This arm carries one driven wheel of an indoor delivery robot and lets it follow the floor. It turns 5 degrees each way on a 12 mm pin, in a fork 34.2 mm wide, in two flanged bushes of 14 mm outside diameter with 1 mm flanges.

From the pin's axis, the wheel axle lies 116 mm behind and 30.5 mm above. It is 17 mm thick, with level flats 14 mm apart over 32 mm of length, and a flat cap with four M6 screws at 16 x 34 mm closes it from below. A spring seat with an M4 screw stands 58 behind and 46 above. Rubber stops meet the arm at both ends of travel: 116 behind and 78 above, and 50 behind and 11 below.

The tyre's middle is 67 mm outboard of the arm's. At worst it carries 480 N; the motor's peak is 10 N m. We make 2,000 a year.

The tyre's offset twists the arm: 480 N x 67 mm = 32 N m. A solid 6061-T6 block, 32 mm wide, is milled to the side profile. Its thinnest solid section, just ahead of the axle clamp, is about 22 mm high, and the twist gives some 9 MPa there. The width also fills the fork, with 0.2 mm left beside the two flanges, and spreads the bushes. About 22 mm between their middles means 1,460 N on each from the twist, or 10 MPa on 12 x 12 mm.

The axle lies in a slot open below, 17.1 mm wide. The slot is 13.5 mm deep for a 14 mm axle, so the cap presses on the flat before it meets the arm. The four M6 threads are 16 mm deep.

The upper and lower faces slope by 5 degrees, so each lies flat on its rubber stop at the end of travel. Inner corners have 9 mm radii for a stout cutter. The spring's M4 thread is tapped in a jig.

The model, in CadQuery:

```python
"""Wheel carrier."""

import math
import cadquery as cq

SIDES = (-1, 1)


def four(x, y):
    return [(sx * x, sy * y) for sx in SIDES for sy in SIDES]


DECK_Z = 160
WHEEL_D = 165
AXLE_Z = WHEEL_D / 2
AXLE_D = 17
AXLE_AF = 14
ARM_L = 116
HINGE_Z = 52
HINGE_D = 12
ARM_SWING = 5
CARRIER_W, CARRIER_BOSS, CARRIER_R, CLAMP_GAP, CLAMP_SCREWS, CLAMP_THREAD, CAP_SIZE = 32, 11, 9, 0.5, four(8, 17), 16, (32, 50, 10)  # the cap's screws are tightened to 5 N m
CLAMP_Z = AXLE_Z - AXLE_AF / 2 + CLAMP_GAP
SEAT_AT = 58
SEAT_Z = 98
SEAT_FRONT = 40
CARRIER_KNEE = (64, 84)
ARM_BUSH = (HINGE_D, 14, 12, 20)
BUSH_LIP = 1
SEAT_H = 8
BUFFER_L = 30


def turned(points):
    """A solid of revolution about Z from its (radius, z) corners."""
    return cq.Workplane("XZ").polyline(points).close().revolve(360, (0, 0), (0, 1))


def tapped_end(d, depth):
    """A blind tapped hole down from z = 0: the thread, the tap drill beyond it, and the drill's point."""
    core = {3: 2.5, 4: 3.3, 6: 5, 8: 6.8}[d] / 2
    return turned([(0, 0), (d / 2, 0), (d / 2, -depth), (core, -depth), (core, -depth - d / 2), (0, -depth - d / 2 - 0.6 * core)])


def carrier_corners():
    """The arm's corners from the side, its pivot at the origin. Its underside lies flat on the rebound stop at full droop, and its top on the buffer at full bump."""
    a, r = math.radians(ARM_SWING), CARRIER_BOSS
    clamp, seat, front, rear = CLAMP_Z - HINGE_Z, SEAT_Z - HINGE_Z, ARM_L - CAP_SIZE[1] / 2, ARM_L + CAP_SIZE[1] / 2
    under = lambda y: (y, (y * math.sin(a) - r) / math.cos(a))
    top = lambda y: (y, (DECK_Z - BUFFER_L - HINGE_Z - y * math.sin(a)) / math.cos(a))
    b = math.atan2(seat, SEAT_FRONT) + math.acos(r / math.hypot(seat, SEAT_FRONT))
    return [(r * math.sin(a), -r * math.cos(a)), under(CARRIER_KNEE[0]), (CARRIER_KNEE[1], clamp), (rear, clamp), top(rear), top(front), (front, seat), (SEAT_FRONT, seat), (r * math.cos(b), r * math.sin(b))]


clamp = CLAMP_Z - HINGE_Z
corners = carrier_corners()
rounded = [corners[k] for k in (1, 2, 6, 7)]
carrier = (
    cq.Workplane("YZ")
    .polyline(corners)
    .threePointArc((-CARRIER_BOSS, 0), corners[0])
    .close()
    .extrude(CARRIER_W / 2, both=True)
    .edges("|X")
    .filter(lambda e: any(math.dist((e.Center().y, e.Center().z), p) < 0.01 for p in rounded))
    .fillet(CARRIER_R)
)
bore = cq.Workplane("YZ").circle(ARM_BUSH[1] / 2).extrude(CARRIER_W, both=True)
carrier = carrier.cut(bore).edges("%CIRCLE").filter(lambda e: e.IsClosed()).chamfer(BUSH_LIP)

# shallower than the axle, so that the cap squeezes it
axle_slot = cq.Workplane("XY", origin=(0, ARM_L, clamp)).box(
    2 * CARRIER_W, AXLE_D + 0.1, AXLE_AF - CLAMP_GAP, centered=(True, True, False)
)
carrier = carrier.cut(axle_slot)

clamp_thread = tapped_end(6, CLAMP_THREAD).rotate((0, 0, 0), (1, 0, 0), 180)
for x, y in CLAMP_SCREWS:
    carrier = carrier.cut(clamp_thread.translate((x, ARM_L + y, clamp)))
carrier = carrier.cut(tapped_end(4, SEAT_H).translate((0, SEAT_AT, SEAT_Z - HINGE_Z)))

result = carrier
```
